- An implement's lower stud rests in a hook that is open upward. This part keeps it from jumping out on rough ground. It is fitted and taken off by hand.
- Datum: the lock pin's axis on the hook's outer face.
- Lock pin: 15.9 mm, through the hook.
- Stud: 15.9 mm, 113 mm above the lock pin and 21 mm behind it. Both stick out past the hook.
- A spring clip in the lock pin leaves 3.8 mm between itself and the hook.
- Load: 1.8 kN of pull between the two pins, half the weight of a 360 kg implement that rebounds at 1 g.
- Mud, and scraping each time it is fitted.
- 200 a year.

Two pins and a pull between them ask for a flat strap. I laser-cut it from 3 mm S355, which leaves 0.8 mm under the clip, so a muddy strap still goes on.

The holes are 16.3 mm, 0.4 mm over the pins, and 114.9 mm apart. Round each hole the strap is 26 mm wide. That is its weakest place: (26 − 16.3) × 3 = 29 mm² carries 1.8 kN at about 62 MPa. Between the eyes 14 mm of width is enough, at 43 MPa.

It is the same turned over or end for end, so it can't be fitted wrongly and serves both sides. It gets zinc, since paint would be scraped off by the pins.

The part in build123d (millimetres):

```python
"""Keeper, as it lies on the right-hand hook.

The origin is on the hook's outer face, 52 in front of the lock pin's axis and 88 above it; x points forward, y up and z away from the hook.
"""

from functools import cache
from build123d import *

HITCH_HOLE = 16.3
HITCH_AT = (-73, 25)
LOCK_AT = (-52, -88)
KEEPER_R = 13
KEEPER_W = 14
ROW_SHEET = 3


@cache
def make_keeper():
    with BuildPart() as keeper:
        with BuildSketch():
            SlotCenterPoint((Vector(HITCH_AT) + Vector(LOCK_AT)) / 2, HITCH_AT, KEEPER_W)
            with Locations(HITCH_AT, LOCK_AT):
                Circle(KEEPER_R)
        extrude(amount=ROW_SHEET)
        with Locations(HITCH_AT, LOCK_AT):
            Hole(HITCH_HOLE / 2)
    return keeper.part


result = make_keeper()
```
